- Keeps two angular contact bearings apart in the tool joint of a welding robot's wrist.
- Both bearings are 25 × 37 × 7 mm and sit in one 37 mm bore. Their facing sides are 11 mm apart.
- Only the outer rings may be touched. Their flat faces run from 34.6 to 37 mm diameter. The inner rings, up to 28.8 mm, turn at 75 rpm.
- A screwed cap clamps the stack of outer rings with up to 8 kN.
- It must drop in by hand. Grease, no dirt.
- 400 a year.

The clamp force has to pass from one outer ring to the other without touching what turns, so this is a plain ring, 11 mm long. The bore is 33 mm: inside the flat of the outer rings, yet 2 mm per side clear of the inner ones.

Outside it measures 36.95 mm, which slides into the 37 mm bore by hand and is still guided by it. Chamfers of 0.5 mm at the edges help it in and keep burrs off the bearing faces. Between 34.6 and 35.95 mm some 75 mm² still bears, so 8 kN presses with about 107 MPa, which C45 takes without hardening.

It is turned from bar. The two end faces matter most, since any error in their parallelism would tilt a bearing.

CAD program (CadQuery, mm):

```python
"""Bearing sleeve."""

import cadquery as cq

LEAD = 0.5
MITRE_BEARING = (25, 37, 7)
MITRE_SPAN = (12, 26.5)
FLANGE_FRONT = 37.5

sleeve = (
    cq.Workplane("XY", origin=(0, 0, MITRE_SPAN[1]))
    .circle((MITRE_BEARING[1] - 0.05) / 2)
    .circle(33 / 2)
    .extrude(FLANGE_FRONT - MITRE_SPAN[1])
    .edges("%CIRCLE")
    .chamfer(LEAD)
)

result = sleeve
```
